Two of these hold a 432 mm wide power unit in a 19 inch rack, one at each end. Dimensions are from the case's end wall, its front face and its mid-height.

- Rack holes for M6 or 10-32 screws: 16.55 mm out from the end wall, at mid-height and 15.875 mm above and below it.
- The posts' front face lies 2.5 mm ahead of the case's front.
- The outer edge is 25.3 mm from the end wall, to suit a 482.6 mm rack panel.
- The end wall has four M3 threads in a square, 10.5 and 32.5 mm behind the front and 11 mm above and below mid-height. The ear takes the front pair.
- Between case and post there is 9 mm of room.
- Height limit: 43.7 mm.
- Worst load: a plug pushed in from behind near one end, 150 N forward, all on one ear.
- 40,000 are needed a year, for indoor use.

An L-shaped bracket does the job: a plate in front of the post and a leg along the case. It is mild steel S235, stamped in a progressive die and powder coated. Being symmetrical about mid-height, the same piece fits both ends.

The 150 N load sets the thickness. Its lever from the rack hole to the leg is 15.8 mm, and the leg's section through its two countersunk holes has a modulus of 11.9 mm³. That gives 199 MPa against a yield of 235. At 1.2 mm it would reach about 320 MPa.

The outer rack holes are slots, 10.5 x 7 mm, which take up differences between racks; the middle one is round, 7.5 mm. At 42 mm height, 1.6 mm of web remains above and below the slots, about one sheet thickness, which the die can still punch cleanly.

The leg runs 30 mm back from the plate's front. Its two holes are countersunk, so the screw heads take none of the room beside the post.

CAD program (OpenSCAD, mm):

```openscad
/* Ear. x = 0 is the case's end wall, y = 0 its mid-height; z = 0 is the plate's front, 4 mm ahead of the case's front, and +z runs back. */

$fn = 96;
eps = 0.01;

LENGTH = 432;
SCREW_HEAD = 5.6;
SINK_HOLE = 4.2;
END_PITCH = 22;
END_Y = [-END_PITCH / 2, END_PITCH / 2];
RACK_W = 482.6;
RACK_HOLES = 465.1;
RACK_PITCH = 15.875;
EAR_T = 1.52;
EAR_PROUD = 4;
EAR_R = 2;
EAR_HOLE = 7.5;
EAR_H = 42;
EAR_SLOT = [10.5, 7];  // one thickness of web is left beside the slots
EAR_LEG = 30;
EAR_Z = 10.5;  // a square of four tapped holes begins here; the ear takes the front pair
EAR_W = (RACK_W - LENGTH) / 2;
EAR_HOLE_X = (RACK_HOLES - LENGTH) / 2;

// a quarter arc about the centre of the bend
function bend(r, from, to) = [
    for (i = [0 : $fn / 4])
        let (a = from + (to - from) * i / ($fn / 4))
            [2 * EAR_T + r * cos(a), 2 * EAR_T + r * sin(a)]
];

// the plate, a quarter bend and the wall on it
module profile() {
    polygon(concat(
        [[EAR_W + eps, 0]],
        bend(2 * EAR_T, 270, 180),
        [[0, EAR_LEG + eps], [EAR_T, EAR_LEG + eps]],
        bend(EAR_T, 180, 270),
        [[EAR_W + eps, EAR_T]]
    ));
}

// outline of one leg, its two far corners rounded
module outline(length) {
    hull() {
        translate([-eps, -EAR_H / 2])
            square([eps, EAR_H]);
        for (side = [-1, 1])
            translate([length - EAR_R, side * (EAR_H / 2 - EAR_R)])
                circle(r = EAR_R);
    }
}

module ear() {
    intersection() {
        rotate([90, 0, 0])
            linear_extrude(height = EAR_H + 2 * eps, center = true)
                profile();
        translate([0, 0, -eps])
            linear_extrude(height = EAR_LEG + 3 * eps)
                outline(EAR_W);
        translate([EAR_W + 2 * eps, 0, 0])
            rotate([0, -90, 0])
                linear_extrude(height = EAR_W + 3 * eps)
                    outline(EAR_LEG);
    }
}

module slot(size) {
    hull()
        for (side = [-1, 1])
            translate([side * (size[0] - size[1]) / 2, 0])
                circle(d = size[1]);
}

module rack_holes() {
    translate([EAR_HOLE_X, 0, -eps])
        linear_extrude(height = EAR_T + 2 * eps) {
            circle(d = EAR_HOLE);
            for (side = [-1, 1])
                translate([0, side * RACK_PITCH])
                    slot(EAR_SLOT);
        }
}

// countersunk 90 degrees from the wall's inner face
module screw_hole() {
    translate([0, 0, -eps]) {
        cylinder(d = SINK_HOLE, h = EAR_T + 2 * eps);
        cylinder(r1 = SCREW_HEAD / 2 + eps, r2 = 0, h = SCREW_HEAD / 2 + eps);
    }
}

difference() {
    ear();
    rack_holes();
    for (y = END_Y)
        translate([EAR_T, y, EAR_PROUD + EAR_Z])
            rotate([0, -90, 0])
                screw_hole();
}
```
